Three of these tie the two side plates of a small landing-gear retract together and set the distance between them. The need is 4,500 a year.
- The plates' inner faces stand 12.8 mm apart. Each plate has a round seat for the spacer, 5.06 mm across and 1 mm deep.
- An M3 countersunk screw comes through each plate and reaches 6 mm past the seat's floor.
- A trunnion turns between the plates with only 0.1 mm of end play, and the spacer's length is part of that sum.
- A side load on the leg pushes one plate outward with 60 N; assume that one spacer takes it all.
- Model aircraft on grass fields: damp and vibration.

Length is what matters here: 12.8 + 2 × 1 = 14.8 mm between the seats' floors. I hold it to ±0.02 mm so that it uses little of the 0.1 mm end play.

The piece is turned from 5 mm brass bar, which cuts and taps cleanly and doesn't rust. The diameter leaves 0.06 mm of play in the seats, and 0.3 mm chamfers lead the ends in.

Each screw reaches 6 mm, so the two tips stop 2.8 mm apart. One M3 thread right through serves both and avoids two blind holes. It leaves a 1 mm wall, or 12.6 mm² of section, and 60 N is then only 5 MPa.

The part in OpenSCAD (millimetres):

```openscad
// Spacer.

$fn = 96;

WIDTH = 18.8;
LEAD_IN = 0.3;
PLATE_T = 3;
GAP = WIDTH - 2 * PLATE_T;
SPACER_D = 5;
SPACER_SEAT = 1;
SPACER_L = GAP + 2 * SPACER_SEAT;
SCREW_D = 3;
eps = 0.01;

module chamfered_cylinder(r, h, c) {
    rotate_extrude()
        polygon([
            [0, 0], [r - c, 0], [r, c],
            [r, h - c], [r - c, h], [0, h]
        ]);
}

module spacer() {
    difference() {
        chamfered_cylinder(SPACER_D / 2, SPACER_L, LEAD_IN);
        translate([0, 0, -eps])
            cylinder(d = SCREW_D, h = SPACER_L + 2 * eps);  // tapped through
    }
}

spacer();
```
